Background: a drone stands on two legs, each a single strut from hub to skid, leaning 19 degrees outward.

What the strut must do:
- Fill two clamping seats of 22.1 mm bore whose floors are 395 mm apart. The upper seat is 63 mm deep, the lower 26 mm.
- Let an M3 bolt cross it in each seat, in the plane of the lean: 46 mm from the upper floor and 14.1 mm from the lower.
- Take 169 N upward from the skid, whose axis lies 14 mm beyond the lower floor, without lasting bend.
- Survive being squeezed by the clamps, and dent rather than shatter in a crash.
- Be cheap to replace, because trainees will bend some. New aircraft need 300 a year.

Cheap replacement points to a length of stock tube with no fittings on it. I saw 22 mm tube to 395 mm and drill it in a jig.

The worst section is at the upper bolt. The holes lie in the plane of the lean, where bending stress is highest, so I count the section without them. The lever is 363 x sin 19° = 118 mm, the moment 20 N m, and the net section modulus 220 mm³: 91 MPa.

7075-T6 yields at about 500 MPa, so a 0.8 mm wall has plenty left for a skid that catches sideways. Each tube weighs about 60 g. Carbon would be lighter, but it splinters where aluminium dents or bends.

The two cross holes are 3.2 mm, at 14.1 and 349 mm from the lower end. Anodising protects the surface in wet grass.

The part in build123d (millimetres):

```python
"""Leg tube."""

from math import cos, radians
from build123d import *

M3_CLOSE = 3.2
LOWER_Z = 428
THIN_WALL = 0.8
LEG_LEAN = 19
LEG_D = 22
LEG_TUBE_L = 395
TIP_D = 26
SKID_Z = TIP_D / 2
LEG_L = (LOWER_Z - SKID_Z) / cos(radians(LEG_LEAN))
SLEEVE_BOLT = 76
LEG_TUBE_TOP = 30
TEE_BOLTS = (10, 28)
TEE_FLOOR = LEG_L - LEG_TUBE_TOP - LEG_TUBE_L
LEG_TUBE_HOLES = [TEE_BOLTS[1] - TEE_FLOOR, LEG_TUBE_TOP + LEG_TUBE_L - SLEEVE_BOLT]
diameter = LEG_D
length = LEG_TUBE_L
holes = LEG_TUBE_HOLES
wall = THIN_WALL

with BuildPart() as tube:
    with BuildSketch():
        Circle(diameter / 2)
        Circle(diameter / 2 - wall, mode=Mode.SUBTRACT)
    extrude(amount=length)
    for z in holes:
        with Locations(Plane((0, 0, z), z_dir=(0, 1, 0))):
            Cylinder(M3_CLOSE / 2, 2 * diameter, mode=Mode.SUBTRACT)

result = tube.part
```
